In a block plane, a small rocker turns the rise of a wheel into a finer feed of the blade. Datum: its pivot axis, x toward the rear, z up.

- Pivot: a fixed 4 mm dowel, across a gap 2.5 mm wide whose floor is 7.5 mm below the axis.
- Input: the wheel's rim, a round bead 3.5 mm thick, centred at x 23.15. It moves from 6.9 mm below the axis to 6.9 mm above.
- Output: cross grooves in the blade's underside, 1.8 mm wide and 1.25 mm deep. The underside slopes up to the rear at 21° and passes 7.0 mm from the axis.
- The blade moves at most 0.4 mm per millimetre of wheel, and at least 3.8 mm in all.
- The rocker itself stops the travel when the wheel is at its top.
- Blade force 250 N; dusty; 20,000 a year.

All the motion lies in one plane, so the rocker is a flat blank, 2.28 mm thick, with 0.22 mm of side play in its gap.

Its tooth sits 7.7 mm from the pivot, square to the blade at mid-stroke. The ratio 7.7/23.15 gives 0.33 mm per millimetre of wheel, and about 4.2 mm of stroke after play. The tooth is rounded, 1.68 mm wide, and its tip stays at least 0.2 mm clear of the groove's floor. At 250 N its 1.4 mm neck bends at 250 × 0.8/0.745 = 270 MPa.

The fork's faces are parallel and 3.66 mm apart, so the play on the round bead is the same at every angle. A flat foot lands on the gap's floor at 16.5° and ends the forward stroke.

Tooth and fork slide under load, so the piece is 16MnCr5, case hardened, with its bore honed to 4.03 mm.

CAD program (CadQuery, mm):

```python
"""Rocker."""

import cadquery as cq

BED_ANGLE = 21
GAP_FLOOR = 13
POST_Y = 154
BEAD_AT = 12.35
PIN_Y = 118.5
PIN_Z = 20.5
ROCKER_T, ROCKER_HOLE, ROCKER_HUB_R, TOOTH_W, TOOTH_NECK, TOOTH_TIP = 2.28, 4.03, 5.4, 1.68, 1.4, 0.3
FORK_W, FORK_TIP, PRONG_W = 3.66, 25.6, 2.4  # a parallel fork on the round bead has the same play at every angle
TOOTH_ARM, ROCKER_SWING = 7.7, 16.5  # a turn of the wheel moves the iron 0.35 mm
FORK_ARM = POST_Y - BEAD_AT - PIN_Y


def rocker_plan():
    """The rocker from the side, level in the middle of its swing, about its pin: x toward the heel, y up"""
    neck, prong = TOOTH_NECK / 2, FORK_W / 2 + PRONG_W

    at_tooth = cq.Workplane("XY", origin=(0, TOOTH_ARM, 0))
    tooth = (
        at_tooth.circle(TOOTH_W / 2)
        .extrude(ROCKER_T)
        .cut(at_tooth.center(0, TOOTH_TIP + 1).rect(4, 2).extrude(ROCKER_T, combine=False))
        .union(
            cq.Workplane("XY", origin=(0, TOOTH_ARM, 0))
            .polyline([(-neck, 0), (-neck, -0.8), (-3, -4), (3, -4), (neck, -0.8), (neck, 0)])
            .close()
            .extrude(ROCKER_T)
        )
        .rotate((0, 0, 0), (0, 0, 1), BED_ANGLE)
    )

    # this foot lands flat on the gap's floor at the end of the forward stroke
    foot = (
        cq.Workplane("XY")
        .box(7.5, PIN_Z - GAP_FLOOR, ROCKER_T, centered=False)
        .translate((-7.5, GAP_FLOOR - PIN_Z, 0))
        .edges("|Z")
        .fillet(1.5)
        .rotate((0, 0, 0), (0, 0, 1), -ROCKER_SWING)
    )

    fork = (
        cq.Workplane("XY")
        .polyline([(0, ROCKER_HUB_R), (0, -ROCKER_HUB_R), (FORK_TIP, -prong), (FORK_TIP, prong)])
        .close()
        .extrude(ROCKER_T)
        .cut(cq.Workplane("XY").center(FORK_ARM + 3, 0).slot2D(7 + FORK_W, FORK_W).extrude(ROCKER_T))
        .edges("|Z")
        .edges(">X")
        .fillet(0.9)
    )

    return (
        cq.Workplane("XY")
        .circle(ROCKER_HUB_R)
        .extrude(ROCKER_T)
        .union(tooth)
        .union(foot)
        .union(fork)
        .cut(cq.Workplane("XY").circle(ROCKER_HOLE / 2).extrude(ROCKER_T))
    )


result = rocker_plan()
```
